Along each side of a workshop cart hangs a 3 mm sheet skirt, and its lower edge needs something firm to screw to. Take as datum the middle of the skirt line, at the skirt's lower edge.

Corner posts stand 1,080 either side, and the member ties their feet together. The skirt, which on the right is two halves that meet at the middle, lies flat against its outer face, with M6 x 12 screws at ±15, ±535 and ±1,055, all 20 up. Behind it, two uprights 30 wide stand against it at ±380. Two battery cradle rails, 20 thick and centred at ±261, land on its upper edge 40 above datum; the battery itself hangs from elsewhere. For exchange it runs out 1,450 to the right, and the cradle rails' ends then press on that side's member with up to 3.5 kN each. Otherwise expect knocks from boots and pallets, no steady load. We build 120 a year.

This is a plain flat bar, 40 x 10 and 2,160 long, sawn from S235 stock. The 40 width runs from the skirt's lower edge up to the cradle rails and puts the screws on its centre line. It also bears the cradle rails while the battery is out: each presses 119 inside an upright, and the bar on edge has 10 x 40² / 6 = 2,667 mm³, so 3,500 x 119 / 2,667 = 156 N/mm², against the 235 at which S235 yields.

Thickness follows from the screws. An M6 x 12 passes 3 mm of skirt and leaves 9 mm of thread, which a 10 mm bar holds fully without the tip standing out behind. That does away with loose or welded nuts in a place that is awkward to reach once the cart is built.

The six holes are drilled and tapped after the bar is welded in. Welding posts, uprights and cradle rails to a slender bar pulls it, and holes made beforehand would no longer match a skirt 2 m long. The pattern is symmetrical about the middle, so one bar serves both sides.

The model, in CadQuery:

```python
"""Side rail. The origin is the middle of its back face, 20 above the skirt's lower edge; x runs along the bar, y up and z outward to the skirt."""

import cadquery as cq

LENGTH = 2300
BAND_FLANGE = 70
INNER_X = LENGTH / 2 - BAND_FLANGE
SIDE_SCREWS = (15, 535, 1055)
RAIL_W = 40
RAIL_T = 10


def both(values):
    """The values and their negatives, rising."""
    return sorted(s * v for v in values for s in (-1, 1))


def plate(w, h, t, holes, d):
    """A rectangular plate or flat bar on z = 0, with holes of one size."""
    return (
        cq.Workplane("XY")
        .rect(w, h)
        .extrude(t)
        .cut(cq.Workplane("XY").pushPoints(holes).circle(d / 2).extrude(t))
    )


def make_side_rail():
    return plate(2 * INNER_X, RAIL_W, RAIL_T, [(x, 0) for x in both(SIDE_SCREWS)], 6)


result = make_side_rail()
```
